- Rear sleeve of a drone's slide-in battery, sealed against rain.
- Datum: y forward from its rear edge; x and z from the pack's centre, mm.
- Inside: an end cap, 95.6 x 68.6, and cell holders, 92.5 x 68.6 over their screw bosses, with M3 inserts at x ±42, y 48, 166 and 346, top and bottom.
- Outside: the aircraft's windows are 101.4 wide; rails and pads are 73.8 apart.
- The front case starts at y 362, with a recess 98.2 x 71.2 and 10.2 deep for a sealed overlap.
- On the roof lies a latch strip, 14 wide and 3 thick, from y 77 to 227. It has a countersunk M3 screw at y 84 and a 4.4 hole at y 220.
- A sprung pin, its tip 0.3 above the roof, must ride up onto the strip as the pack is pushed forward.
- The strip passes 150 N along y into the case.
- 40 a year.

The sleeve is 362 mm long with a closed section and details on the roof. Nylon powder printing makes it whole, without a long core, and paint seals it.

Outside it measures 100 x 73 mm, which leaves 0.7 mm a side in the windows and 0.8 mm in height. The 2 mm wall leaves 0.2 mm round the end cap and above and below the holders, and 1.75 mm at the holders' sides.

At the front the inner 0.9 mm of the wall runs on for 10 mm into the other case. The 0.2 mm gap round it holds the sealant, and the outside stays flush.

The latch strip is held by a screw in an 8.5 mm boss and located by a 4 mm peg. If the peg took all 150 N it would see 12 MPa in shear; the screw and a bond share the load. Just ahead of the strip a 20° ramp, as wide as the strip, lifts the pin 2.7 mm, so it climbs onto the strip and drops into the first slot by itself.

The model, in CadQuery:

```python
"""Rear case. The ramp ahead of the index strip lifts the latch pin as the pack is pushed in.
Here y = 0 lies 462 mm ahead of the rear edge; x and z start at the pack's centre."""

from math import radians, tan
import cadquery as cq

M3_CLEAR = 3.4
M3_INSERT = 4
INSERT_BOSS = 8.5
PRINT_PLAY = 0.4  # across a sintered socket, or in a seam between two sintered pieces
PACK_W = 100
PACK_H = 73
PACK_R = 4
PACK_WALL = 2
PACK_REAR = -462
PACK_SEAM = -100
LAP_L = 10
LAP_WALL = 0.9
MODULE_Y = (-206, 68)
HOLDER_LUG = 90
PACK_SCREW_X = 42
END_SCREW_Y = -414
INDEX_T = 3
INDEX_W = 14
INDEX_ENDS, INDEX_SCREW_Y, INDEX_PEG_Y, INDEX_PEG_D, INDEX_RAMP = (-385, -235), -378, -242, 4, 20


def both(points):
    """Points on the starboard side, and their mirror images."""
    return [(side * x, *rest) for x, *rest in points for side in (-1, 1)]


def across(y):
    """The plane across the pack at y, with x and z as its axes."""
    return cq.Workplane("XZ", origin=(0, y, 0))


def holes(points, z, d, depth):
    """Holes down from z; a negative depth goes up."""
    return cq.Workplane("XY", origin=(0, 0, z)).pushPoints(points).circle(d / 2).extrude(-depth)


def bosses(points, z, d, height):
    return cq.Workplane("XY", origin=(0, 0, z)).pushPoints(points).circle(d / 2).extrude(height)


PACK_SCREWS = both([(PACK_SCREW_X, y) for y in (END_SCREW_Y, *[middle + dy for middle in MODULE_Y for dy in (-HOLDER_LUG, HOLDER_LUG)])])


def pack_section(y, inset=0):
    section = (
        cq.Sketch()
        .rect(PACK_W - 2 * inset, PACK_H - 2 * inset)
        .vertices()
        .fillet(max(PACK_R - inset, PACK_R - PACK_WALL))
        .reset()
    )
    return across(y).placeSketch(section)


def pack_sleeve(rear, front):
    length = front - rear
    return (
        pack_section(rear).extrude(-length)
        .cut(pack_section(rear, PACK_WALL).extrude(-length))
        .cut(holes([p for p in PACK_SCREWS if rear < p[1] < front], PACK_H / 2, M3_CLEAR, PACK_H))
    )


def inner_lap(seam):
    """The inner half of the wall runs on past the seam, into the front case."""
    return (
        pack_section(seam, PACK_WALL - LAP_WALL).extrude(-LAP_L)
        .cut(pack_section(seam, PACK_WALL).extrude(-LAP_L))
    )


roof, front = PACK_H / 2, INDEX_ENDS[1] + PRINT_PLAY / 2
ramp = (
    cq.Workplane("YZ")
    .polyline([(front, roof), (front, roof + INDEX_T), (front + INDEX_T / tan(radians(INDEX_RAMP)), roof)])
    .close()
    .extrude(INDEX_W / 2, both=True)
)

result = (
    pack_sleeve(PACK_REAR, PACK_SEAM)
    .union(inner_lap(PACK_SEAM))
    .union(bosses([(0, INDEX_SCREW_Y)], roof - 5, INSERT_BOSS, 5))
    .cut(holes([(0, INDEX_SCREW_Y)], roof, M3_INSERT, 4.1))
    .union(bosses([(0, INDEX_PEG_Y)], roof, INDEX_PEG_D, INDEX_T))
    .union(ramp)
)
```
